A pressing belt runs round two drums above a conveyor. A pair of arms holds the lower drum and swings about the upper one, so that a thick sack can lift the belt.

Datum: the lower drum's shaft, at mid-adjustment. The upper pivot is 520 away.
- The lower shaft is fixed, Ø40 with two flats 30 apart. It must not turn, but must slide 30 along the arm to tension the belt.
- A tensioning lug, 30 wide, is attached to the arm's inner face from 40 to 55 toward the pivot.
- At the pivot: a plastic bush, Ø31.7.
- Adjustable stop screws push up from below, 130 before the pivot at rest and 70 beyond it at full lift.
- At rest each arm carries 200 N at the lower drum.
- The lower drum has its motor inside. The two arms share its torque, 90 Nm at peak.
- 120 arms a year.

Everything here happens in one plane, so a flat plate is enough: S235, 6 mm thick, 70 wide and 665 long. At rest the arm leans on the stop 390 mm from the drum. That is 78 Nm from the weight, and the motor adds up to 45 Nm per arm. Together they put 123 Nm on a section modulus of 4,900 mm³, or 25 MPa, far below the 235 MPa at which the steel yields.

A window of 70 × 30.4 takes the shaft. Its long sides hold the flats against the motor's torque, and the extra 30 in length is the belt's take-up. It leaves 19.8 mm of steel above and below, and 15 at the end. The lug has solid plate behind it, since the window ends at 35. The pivot hole is 32, and the arm runs 95 past it, because the lift stop needs an edge to push on at 70.

The laser cuts all of this in one pass. Then the lug is welded on and both are powder-coated.

The part in build123d (millimetres):

```python
"""Drum arm."""

from functools import cache
from build123d import *

UP = (0, 0, 1)
EDGE_BREAK = 0.3  # the outline's edges are brushed by hand before the coat
DRUM_SPAN = 520
DRUM_TAKE_UP = 30
DRUM_ARM_W = 70
DRUM_ARM_T = 6
DRUM_ARM_TAIL = 95
DRUM_BUSH = (32, 44, 5)
DRUM_SHAFT_D, DRUM_FLATS = 40, 30


def facing(point, way):
    return Plane(point, z_dir=way).location


def rounds(points, way, d, length, mode=Mode.ADD):
    with Locations(*[facing(p, way) for p in points]):
        Cylinder(d / 2, length, align=(Align.CENTER, Align.CENTER, Align.MIN), mode=mode)


def holes(points, way, d, depth):
    rounds(points, way, d, depth, Mode.SUBTRACT)


def slab(w, h, t, corner=3, at=(0, 0), plane=Plane.XY, mode=Mode.ADD):
    """A rectangle with round corners, t thick."""
    with BuildSketch(plane) as outline:
        with Locations(at):
            RectangleRounded(w, h, corner) if corner else Rectangle(w, h)
    extrude(outline.sketch, t, dir=plane.z_dir, mode=mode)


def break_edges(t, size):
    """Chamfers both rims of every cut face of a sheet that is t thick; size 0 leaves it as cut."""
    def across(edge):
        return abs(edge.length - t) < 0.001

    if size:
        cut_faces = faces().filter_by(lambda face: any(map(across, face.edges())))
        chamfer(cut_faces.edges().filter_by(across, reverse=True), size)


@cache
def make_drum_arm(edge_break=EDGE_BREAK):
    ends = -DRUM_ARM_W / 2 - DRUM_TAKE_UP / 2, DRUM_SPAN + DRUM_ARM_TAIL
    with BuildPart() as arm:  # from the axis of the drum motor, whose flats slide in its window
        slab(ends[1] - ends[0], DRUM_ARM_W, DRUM_ARM_T, 15, (sum(ends) / 2, 0), Plane.XY.offset(-DRUM_ARM_T / 2))
        break_edges(DRUM_ARM_T, edge_break)
        slab(DRUM_SHAFT_D + DRUM_TAKE_UP, DRUM_FLATS + 0.4, DRUM_ARM_T, 3, plane=Plane.XY.offset(-DRUM_ARM_T / 2), mode=Mode.SUBTRACT)
        holes([(DRUM_SPAN, 0, -DRUM_ARM_T / 2)], UP, DRUM_BUSH[0], DRUM_ARM_T)
    return arm.part


result = make_drum_arm()
```
